The upper arm of a delta robot is a hollow aluminium casting. The core leaves a 12 mm hole in the flat face at the arm's tip, and this part closes it for good.
- Datum: the hole's centre. The face reaches 20 to each side, 17 up and 18 down, with corners rounded by about 12.
- Four M3 threads, 7.5 deep, on a circle of 23, at 45° to the arm's sides
- Daily wash-down, IP67; the arm is painted white
- The tip moves at several g, so weight counts
- 900 a year

A flat disc does this, laser-cut from 2 mm 5052 sheet and painted like the arm. Being aluminium on aluminium, it makes no galvanic couple in wash water, and it weighs about 4 g.

The diameter is 31. That covers the M3 heads, which reach 28.5, and stays on the flat of the face. Four 3.4 holes match the threads.

Between the core hole and the screw holes lies a ring 3.8 wide. Flange sealant there closes the joint, so neither disc nor arm needs a groove.

The part in CadQuery (millimetres):

```python
"""Elbow cap."""

import math
import cadquery as cq


def sin(angle):
    return math.sin(math.radians(angle))


def cos(angle):
    return math.cos(math.radians(angle))


def polar(radius, angle):
    return radius * cos(angle), radius * sin(angle)


def ring_of(count, circle, first=0):
    return [polar(circle / 2, first + 360 * k / count) for k in range(count)]


ELBOW_CAP_D = 31
ELBOW_CAP_T = 2
ELBOW_CAP_SCREWS = ring_of(4, 23, 45)
d = ELBOW_CAP_D
thickness = ELBOW_CAP_T
screws = ELBOW_CAP_SCREWS
hole = 3.4

cap = (
    cq.Workplane("XY")
    .circle(d / 2)
    .pushPoints(screws)
    .circle(hole / 2)
    .extrude(thickness)
)

result = cap
```
